- Job: close the underside of a welded machine base, so that two side fans draw air across the electrics and not up from the floor.
- Datum: x from the cabinet's middle, y back from its front face.
- Skins: their inner faces enclose 1,727 x 997 mm, starting at y 1.5; inside corner radius 1.5.
- Six posts, 50 mm square, at x 0 and ±765, y 26.5 and 973.5. They are welded onto foot plates, 150 x 130 mm in x and y, which lie directly below this part, centred on the foot studs.
- Six M16 foot studs rise through at the same x, y 66.5 and 933.5.
- Two knee recesses at x ±392 stay open to the floor. Outside their liners they measure 583 mm at the front and taper to 422 at y 261.5.
- Load: no machine weight.
- Indoors; 40 a year.

Since the posts carry the machine, this can be a flat DC01 sheet of 1.5 mm, laser-cut and without folds. The side skins, the knee liners and the six foot plates hold it once it is welded in, and it is coated with the base.

The outline fills the space between the skins, so the weld has no gap to bridge. Corners of R3 clear the 1.5 mm radius inside the folded skins. Because the posts stand so near the edge, each shares a notch with the foot stud next to it, 62 mm wide and 75 deep from the sheet's edge.

With a close cut-out, 0.3 mm a side, the sheet wouldn't go down onto the foot plates: the weld round each post's foot stands out 3 to 4 mm, and 0.3 is also too little for six posts of a welded frame. The notch leaves 6 mm on either side of the post, so at least 2 beside the weld, and 2 beyond the M16 stud, enough for a welded frame's errors. The foot plate closes it from below.

The knee cut-outs follow the outside of the liners, which can then be welded along the edge.

The model, in build123d:

```python
"""Floor pan."""

import math
from itertools import product as every
from build123d import *


def grid(xs, ys, zs):
    """Every point with one of these x, y and z; a single number stands for itself."""
    return [Vector(p) for p in every(*(v if isinstance(v, (tuple, list)) else (v,) for v in (xs, ys, zs)))]


def both(half, middle=0):
    return (middle - half, middle + half)


WIDTH, DEPTH = 1730, 1000
SKIN = 1.5
KNEE_X = 392
KNEE_MOUTH = 580
KNEE_BACK = 420
KNEE_DEEP = 260
TUBE = 50
POST_X = (-765, 0, 765)
FOOT_PLATE = (150, 130, 15)
NOTCH_W = TUBE + 2 * 6  # clears the weld round the post's foot
NOTCH_DEEP = FOOT_PLATE[1] / 2 + 10  # from the sheet's edge to 2 beyond the M16 stud in the middle of the foot plate


def knee_outline():
    """The back of a knee liner, seen from above."""
    lean = math.atan2((KNEE_MOUTH - KNEE_BACK) / 2, KNEE_DEEP - SKIN)
    mouth = (KNEE_MOUTH / 2 + SKIN * math.cos(lean), SKIN + SKIN * math.sin(lean))
    corner = (KNEE_BACK / 2 + SKIN * math.tan(math.pi / 4 - lean / 2), KNEE_DEEP + SKIN)
    return [mouth, corner, (-corner[0], corner[1]), (-mouth[0], mouth[1])]


def knee_plan():
    """All that a knee recess takes from the base, up to the front skin."""
    mouth = knee_outline()[0][0]
    return [(mouth, SKIN), *knee_outline(), (-mouth, SKIN)]


with BuildPart() as pan:
    with BuildSketch():
        with Locations((0, DEPTH / 2)):
            RectangleRounded(WIDTH - 2 * SKIN, DEPTH - 2 * SKIN, 2 * SKIN)
        with Locations(*grid(both(KNEE_X), 0, 0)):
            Polygon(*knee_plan(), align=None, mode=Mode.SUBTRACT)
        with Locations(*grid(POST_X, (SKIN, DEPTH - SKIN), 0)):  # one notch for each post and its stud; half of the rectangle lies outside the sheet
            Rectangle(NOTCH_W, 2 * NOTCH_DEEP, mode=Mode.SUBTRACT)
    extrude(amount=SKIN)

result = pan.part
```
